This lid closes the motor room in the root of a robot's forearm, and comes off whenever the belt inside is tensioned. Measure along the forearm from its rear end face, and sideways from its centre line.

The room opens in a flat milled top, from 15.5 to 105 mm along and 51 to each side. M5 threads lie at (11, 61), (11, -61), (122, 60) and (122, -38). The top face is 71 mm wide on the plus side. On the minus side it is 71 mm wide up to 56 along, then narrows to 62 at 96 and 50 at 131. The lid must not overhang. The tallest thing inside, a turning screw head, stays 3.5 mm below the face.

Grinding dust and weld spatter must stay out. Weight counts, since the forearm swings. We make 1,500 robots a year.

Nothing inside rises above the milled face, so the lid can be a flat sheet with no bend or pocket, cut by laser.

I use 2.5 mm 5052 aluminium. It weighs about 0.11 kg, a third of the same lid in steel, and it is stiff enough between four screws to lie flat on the face. It overlaps the opening by 12 mm or more at the rear, the front and the plus side, and by about 5 mm at the slanted corner. The two flat faces stop spatter. There is no gasket, so fine dust is to be tested.

The outline follows the casting: square at the rear, with one front corner slanted where the forearm narrows, and a 40 mm radius where the slant begins. It stays inside the top's edge all round. The holes are 5.5 mm for the M5 screws, so the lid drops on without fiddling after the belt has been set. It is painted.

The part in CadQuery (millimetres):

```python
"""Motor lid. x runs along the forearm, whose rear end face is at x = 234; y runs sideways from its centre line; the lid lies on the milled face at z = 0."""

import cadquery as cq

SHEET = 2.5
CLEARANCE = {3: 3.4, 4: 4.5, 5: 5.5, 6: 6.6, 8: 9, 10: 11, 16: 18}

MOTOR_LID_SCREWS = [(245, -61), (245, 61), (356, 60), (356, -38)]


result = (
    cq.Workplane("XY")
    .polyline([(237, -68), (300, -68), (364, -45), (366, 66), (237, 68)])
    .close()
    .extrude(SHEET)
    .edges("|Z")
    .filter(lambda e: abs(e.Center().x - 300) > 1)
    .fillet(6)
    .edges(cq.selectors.NearestToPointSelector((300, -68, SHEET / 2)))
    .fillet(40)
)
result = result.cut(
    cq.Workplane("XY").pushPoints(MOTOR_LID_SCREWS).circle(CLEARANCE[5] / 2).extrude(SHEET)
)
```
